Tray for a rack power strip, dry room, 5,000 a year. Datum: x mid-width, y from the front panel's back, z from the underside; wall openings centre on z 21.65.

Front, in mm: outlets at x 20.95, 59.05, 93.95, 132.05, screws at 40, 113; clear 70×33.4 at -114, Ø10 at -38, 14.4×30 at 199 for snap-in parts.

Rear, y 94: twelve outlets every 31.75 from -159.1; screws 12.3 above centre at -79.75, 47.25, 174.25, and 12.3 below at -143.25, -16.25, 110.75; cord grip Ø16 with 14 flats at -198.

All outlets: Ø33, 29.2 over upright flats; screws Ø3.2.

Floor: Ø4.2 posts at x -175, -90, -5, y 21, 53; Ø4 earth stud at -198, 40.

Cover: 433.6 inside, underside z 42.1; M3 screws at x 0, ±199, y 8, 87.5, and in its ends at y 11, 83, z 6.5.

Loads: cord 156 N rearward, plug 67 N.

Most of this part is holes in flat walls, so I punch it from 1.2 mm DC01 steel on a turret, which needs no dedicated die at 5,000 a year, and fold it six times with an inside radius of 1 mm. The floor, front and rear make a channel. Flanges 13 mm wide along the top stiffen the walls, carry the cover screws and leave 68 mm open for fitting outlets and wiring from above. Flanges 12 mm high at the ends take the cover's end screws.

The end flanges measure 433.2 mm outside, so the cover slips over with 0.2 mm a side before powder. The floor's corners have bend reliefs.

A bare 1.2 mm sheet holds little more than two turns of M3, so every cover screw gets a formed collar, with 2.3 mm of thread in all. The outlet windows end less than 2 mm below the top bends, so those two need a narrow die. Powder is masked off the threads and the earth point.

The model, in CadQuery:

```python
"""Chassis."""

import cadquery as cq

WIDTH, DEPTH, HEIGHT = 436, 94, 43.3  # with its powder the case is 43.6 high
SHEET, BEND_R = 1.2, 1
OUTER_R = BEND_R + SHEET
WALL_H = HEIGHT - SHEET
MID = HEIGHT / 2
INSIDE_X = WIDTH / 2 - SHEET
TRAY_X = INSIDE_X - 0.2  # the coated cover slips over the coated chassis
END_FOLD_X = TRAY_X - OUTER_R
FOOT_X, TOP_X = END_FOLD_X - 2, TRAY_X - BEND_R  # half the length of the long bends
RELIEF_H = OUTER_R + SHEET / 2  # bend reliefs in the floor's corners
TOP_FLANGE, END_FLANGE, END_INSET = 13, 12, OUTER_R + 2
PANEL_T = 2
TOP_SCREWS = [(x, y) for x in (-199, 0, 199) for y in (8, 87.5)]
END_SCREWS = [(y, 6.5) for y in (11, DEPTH - 11)]
M3 = 3
COLLAR_H = 1.1
STUD_D = 4
FLOOR_STUD = (-198, 40)
METER_X, LAMP_X, BREAKER_X, CORD_X = -114, -38, 199, -198
GRIP_HOLE = (16, 14)
LAMP_ROOM, BREAKER_ROOM, METER_ROOM = 10, (14.4, 30), (70, 33.4)  # behind the panel, the chassis clears their barbs
DUPLEX_X = (40, 113)
DUPLEX = {"outlets": 2, "pitch": 38.1, "length": 70.4, "screws": [(0, 0)], "panel": PANEL_T}
GANG_X = (-111.5, 15.5, 142.5)
GANG = {"outlets": 4, "pitch": 31.75, "length": 126.6, "screws": [(-31.75, 12.3), (31.75, -12.3)], "panel": 0}
FACE_D = 32.4
FACE_W = 28.6
OUTLET_HOLE = (FACE_D + 0.6, FACE_W + 0.6)
SCREW_HOLE = 3.2
SURGE_AT = (-90, 37)
SURGE_SCREWS = [(x, y) for x in (-85, 0, 85) for y in (-16, 16)]
STANDOFF_D = 4.2


def outlet_xs(block):
    return [(i - (block["outlets"] - 1) / 2) * block["pitch"] for i in range(block["outlets"])]


def flatted(wall, places, d, across):
    """Cutters for a wall: circles with two upright flats."""
    hole = (
        cq.Workplane()
        .circle(d / 2)
        .extrude(-SHEET)
        .intersect(cq.Workplane().rect(across, 2 * d).extrude(-SHEET))
        .val()
    )
    return wall.pushPoints(places).eachpoint(lambda place: hole.moved(place), True)


def standoffs():
    return [(SURGE_AT[0] + x, SURGE_AT[1] + y) for x, y in SURGE_SCREWS]


def wall_cutouts():
    """Front and rear: (x, height above the middle) of the outlet windows and of their screws."""
    rows = [(DUPLEX, DUPLEX_X, 1), (GANG, GANG_X, -1)]
    return [([(at + x, 0) for at in row for x in outlet_xs(block)], [(at + way * x, y) for at in row for x, y in block["screws"]]) for block, row, way in rows]


(front_windows, front_screws), (rear_windows, rear_screws) = wall_cutouts()

# floor, long walls and top flanges
chassis = (
    cq.Workplane(origin=(0, DEPTH / 2, WALL_H / 2))
    .box(2 * TOP_X, DEPTH, WALL_H)
    .edges("|X")
    .fillet(OUTER_R)
    .faces("<X or >X")
    .shell(-SHEET)
    .cut(cq.Workplane(origin=(0, DEPTH / 2, WALL_H)).box(2 * WIDTH, DEPTH - 2 * TOP_FLANGE, WALL_H))
)
chassis = chassis.cut(
    cq.Workplane(origin=(0, DEPTH / 2, 0))
    .pushPoints([(FOOT_X + TOP_X / 2, 0), (-FOOT_X - TOP_X / 2, 0)])
    .box(TOP_X, DEPTH, RELIEF_H, centered=(True, True, False))
)

# end flanges
ends = (
    cq.Workplane(origin=(0, DEPTH / 2, END_FLANGE))
    .box(2 * TRAY_X, DEPTH - 2 * END_INSET, 2 * END_FLANGE)
    .edges("|Y")
    .fillet(OUTER_R)
    .faces("<Y or >Y")
    .shell(-SHEET)
    .cut(
        cq.Workplane(origin=(0, DEPTH / 2, END_FLANGE))
        .box(WIDTH, DEPTH, 2 * END_FLANGE, centered=(True, True, False))
    )
)
chassis = chassis.union(ends)

# front wall
front = cq.Workplane("XZ", origin=(0, 0, MID))
chassis = (
    chassis.cut(flatted(front, front_windows, *OUTLET_HOLE))
    .cut(front.pushPoints(front_screws).circle(SCREW_HOLE / 2).extrude(-SHEET))
    .cut(front.center(METER_X, 0).rect(*METER_ROOM).extrude(-SHEET))
    .cut(front.center(LAMP_X, 0).circle(LAMP_ROOM / 2).extrude(-SHEET))
    .cut(front.center(BREAKER_X, 0).rect(*BREAKER_ROOM).extrude(-SHEET))
)

# rear wall
rear = cq.Workplane("XZ", origin=(0, DEPTH - SHEET, MID))
chassis = (
    chassis.cut(flatted(rear, rear_windows, *OUTLET_HOLE))
    .cut(rear.pushPoints(rear_screws).circle(SCREW_HOLE / 2).extrude(-SHEET))
    .cut(flatted(rear, [(CORD_X, 0)], *GRIP_HOLE))
)

# tapped collars
for inside, screws, inward in [
    (cq.Workplane("XY", origin=(0, 0, WALL_H - SHEET)), TOP_SCREWS, -1),
    (cq.Workplane("YZ", origin=(SHEET - TRAY_X, 0, 0)), END_SCREWS, 1),
    (cq.Workplane("YZ", origin=(TRAY_X - SHEET, 0, 0)), END_SCREWS, -1),
]:
    collars = inside.pushPoints(screws).circle((M3 + SHEET) / 2).extrude(inward * COLLAR_H)
    threads = inside.pushPoints(screws).circle(M3 / 2).extrude(2 * SHEET, both=True)
    chassis = chassis.union(collars).cut(threads)

# floor
chassis = chassis.cut(
    cq.Workplane().pushPoints(standoffs()).circle(STANDOFF_D / 2).extrude(SHEET)
).cut(
    cq.Workplane().pushPoints([FLOOR_STUD]).circle(STUD_D / 2).extrude(SHEET)
)

result = chassis
```
